The gate of a wafer washing chamber runs in two guides and is moved by an air cylinder, all held by six M4 screws through the chamber's front wall, which is only 2 mm sheet; this part, inside the wall, must give those screws their hold. From the wall's middle and the deck that the chamber stands on, the wall's screw holes lie at ±190 mm, 145 and 265 mm up, and at ±26 mm, 64 mm up; the wafer slit, 336 mm wide and from 220 to 270 mm up, must stay free, and the chamber's floor meets the wall at about 23 mm. The cylinder pushes with 157 N, 23 mm in front of the wall, on a bracket whose lower edge bears 10 mm below its two screws. Hot water and glycol ether cleaner run down the inside, and 24 chambers are built a year.

Six sound M4 threads are wanted behind a thin wall. In the 2 mm sheet a screw would hold by fewer than three turns; 4 mm of plate gives it nearly six. The cylinder's bracket needs them most: 157 N x 23 / 10 mm = 360 N, or 180 N a screw.

I cut the part by laser from 316L, tap it and weld it inside the chamber, with which it is electropolished. The same steel as the chamber's welds well and stands the cleaner.

It is one U, 404 mm wide and 225 high, rather than separate strips. A single cut then sets the spacing of all six threads, and the welder has one piece to line up with the wall's holes. The limbs are 24 mm wide, centred on their screws. That leaves 10 mm between them and the slit's ends, and the U is open at the top, so nothing crosses the wafer's way.

CAD program (build123d, mm):

```python
"""Gate doubler."""

from build123d import *

def both(half, about=0):
    """The two places that lie half to each side."""
    return (about - half, about + half)


def grid(us, vs):
    return [(u, v) for u in us for v in vs]


def shifted(points, du=0, dv=0):
    return [(u + du, v + dv) for u, v in points]


def row(first, pitch, count):
    return [first + pitch * k for k in range(count)]


class Bevel(float):
    """At a corner of an outline: a chamfer in place of a radius."""


ROD_OUT = 44  # from the nose's shoulder to the tip of the rod, drawn in
SLIDER_BRACKET_SCREWS = grid(both(26), [-24])
GUIDE_SCREW_OUT = 7
DOUBLER_T = 4
DOUBLER_W = 24
GATE_W, GATE_Z, SHORT_STROKE, GATE_GUIDE_L = 366, (200, 285), 80, 160
CENTRE = [(0, 0)]


def raised(sketch, span, axis="Z", mode=Mode.ADD):
    low, high = sorted(span)
    plane = {"X": Plane.YZ.offset(low), "Y": Plane.XZ.offset(-high), "Z": Plane.XY.offset(low)}[axis]
    extrude(plane * sketch, high - low, dir=plane.z_dir, mode=mode)


def boss(d, span, at=CENTRE, axis="Z", mode=Mode.ADD):
    with BuildSketch(mode=Mode.PRIVATE) as outline:
        with Locations(*at):
            Circle(d / 2)
    raised(outline.sketch, span, axis, mode)


def holes(d, span, at=CENTRE, axis="Z"):
    boss(d, span, at, axis, Mode.SUBTRACT)


def polygon(corners):
    """A sketch through corners (u, v), or (u, v, radius or Bevel) where they are rounded or chamfered."""
    with BuildSketch(mode=Mode.PRIVATE) as outline:
        Polygon(*[corner[:2] for corner in corners], align=None)
        for u, v, size in (corner for corner in corners if len(corner) == 3):
            (chamfer if isinstance(size, Bevel) else fillet)(outline.vertices().sort_by_distance((u, v, 0))[0], size)
    return outline.sketch


def prism(corners, span, axis="Z", mode=Mode.ADD):
    raised(polygon(corners), span, axis, mode)


PIECES = {}
WETTED = ("stainless steel 316L", "polished stainless steel")


def listed(maker, entry, name=None):
    maker.piece = name or maker.__name__.removeprefix("make_").replace("_", " ").capitalize()
    PIECES[maker.piece] = entry
    return maker


def made(stock, **more):
    return lambda maker: listed(maker, {"folder": maker.__name__.removeprefix("make_"), "material": stock[0], "finish": stock[1], **more})


def guide_screws(length):
    return row(20, (length - 40) / (1 + length // 400), 2 + length // 400)


def slider_bracket_z(bottom, stroke):
    """The shoulder of the cylinder that holds a shutter or gate up by the tab at its bottom."""
    return bottom + 12 - ROD_OUT - stroke


GATE_GUIDE_Z = GATE_Z[1] - GATE_GUIDE_L
GATE_SCREWS = shifted(grid(both(GATE_W / 2 + GUIDE_SCREW_OUT), guide_screws(GATE_GUIDE_L)), 0, GATE_GUIDE_Z) + shifted(SLIDER_BRACKET_SCREWS, 0,
    slider_bracket_z(GATE_Z[0], SHORT_STROKE))


@made(WETTED)
def make_gate_doubler():
    """Welded inside the chamber's front; it takes the screws of the gate's guides and cylinder."""
    xs, zs = zip(*GATE_SCREWS)
    (inner, outer), (low, sill), top = both(DOUBLER_W / 2, max(xs)), both(DOUBLER_W / 2, min(zs)), max(zs) + DOUBLER_W / 2
    right = [(outer, low, 5), (outer, top, 5), (inner, top, 5), (inner, sill, 10)]
    with BuildPart() as doubler:
        prism(right + [(-x, z, r) for x, z, r in right[::-1]], (0, DOUBLER_T), "Y")
        holes(4, (0, DOUBLER_T), GATE_SCREWS, "Y")
    return doubler.part


result = make_gate_doubler()
```
